- Last shaft of a grinder's gearbox: takes torque from a plastic gear and hands it to a removable plastic coupling.
- Datum: the shaft's front end, lengths rearward.
- Coupling: a hexagon, 17 mm across flats with 1.2 mm corners, enters from the front by 18.5 mm. It must float a little, as the two axes may differ.
- Front bush: 25 mm bore, from 2.5 to 22.5.
- Rear bush: 12 mm bore, from 68 to 80; its flange faces forward.
- Gear: 43 mm pitch radius, teeth from 15 to 39, to be fixed to the shaft for good.
- 12 N m at 154 rpm either way, 39 N m in a jam; tooth force 297 N at 12 N m.
- Oil-soaked bronze bushes; juice may reach the front end.
- 100,000 a year.

A 25 mm journal leaves room for the coupling's pocket inside it, so drive and bearing share the same length. The pocket is 17.2 mm across flats, 0.1 mm more a side than the coupling, and 20 mm deep. The wall outside its corners is still 2.7 mm.

Case-hardening steel 16MnCr5 is cold formed, which makes pocket and steps without cutting. It is hardened to 58 HRC and ground on both journals, to 24.92 and 11.9 mm, so they run with 0.08 and 0.1 mm of play. Nickel plating guards against juice.

Behind the front journal, from 24 to 39 mm, a hexagon 21 mm across flats gives the gear a shape to be moulded round. Torque goes no further back, so the rest only reaches the rear bush: a 16 mm neck, with a shoulder that stops 0.3 mm short of the bush's flange.

CAD program (FreeCAD, mm):

```python
"""Output shaft. Its front end, the brief's datum, lies at z = 25; z runs rearward."""

import math

import FreeCAD as App
import Part
from FreeCAD import Vector

HEX = 17
HEX_R, HEX_PLAY = 1.2, 0.1  # the hexagon's corners, and its play a side in the output shaft
FRONT_BUSH, REAR_BUSH = (25, 32, 20, 39, 3.5), (12, 18, 12, 24, 3)  # bore, outside, length, flange and its thickness
REAR_SEAT = 96
SHAFT_FRONT, SHAFT_HEAD, SHAFT_HEX, SHAFT_HEX_END, SHAFT_NECK, SHAFT_END, SOCKET_FLOOR = 25, 49, 21, 64, 16, 106, 45
JOURNALS, SHAFT_SHOULDER = (FRONT_BUSH[0] - 0.08, REAR_BUSH[0] - 0.1), REAR_SEAT - REAR_BUSH[4] - 0.3


def turned(*points):
    """The solid that (radius, z) points sweep about z."""
    outline = [Vector(r, 0, z) for r, z in points]
    face = Part.Face(Part.makePolygon(outline + outline[:1]))
    return face.revolve(Vector(0, 0, 0), Vector(0, 0, 1), 360)


def hexagon(flats, bottom, top):
    """A hexagonal prism, by its width across flats, with a corner on +x."""
    radius = flats / 2 / math.cos(math.pi / 6)
    corners = [Vector(radius * math.cos(i * math.pi / 3), radius * math.sin(i * math.pi / 3), bottom) for i in range(6)]
    return Part.Face(Part.makePolygon(corners + corners[:1])).extrude(Vector(0, 0, top - bottom))


head, journal, shoulder = JOURNALS[0] / 2, JOURNALS[1] / 2, SHAFT_SHOULDER
shaft = turned((0, SHAFT_FRONT), (head - 0.5, SHAFT_FRONT), (head, SHAFT_FRONT + 0.5), (head, SHAFT_HEAD), (SHAFT_NECK / 2 + 2, SHAFT_HEAD), (SHAFT_NECK / 2 + 2, SHAFT_HEX_END),
               (SHAFT_NECK / 2, SHAFT_HEX_END + 4), (SHAFT_NECK / 2, shoulder), (journal, shoulder), (journal, SHAFT_END - 0.5), (journal - 0.5, SHAFT_END), (0, SHAFT_END))
socket = hexagon(HEX + 2 * HEX_PLAY, SHAFT_FRONT, SOCKET_FLOOR)
socket = socket.makeFillet(HEX_R, [e for e in socket.Edges if e.BoundBox.ZLength > 1])

result = shaft.fuse(hexagon(SHAFT_HEX, SHAFT_HEAD, SHAFT_HEX_END)).cut(socket).removeSplitter()
Part.show(result)
```
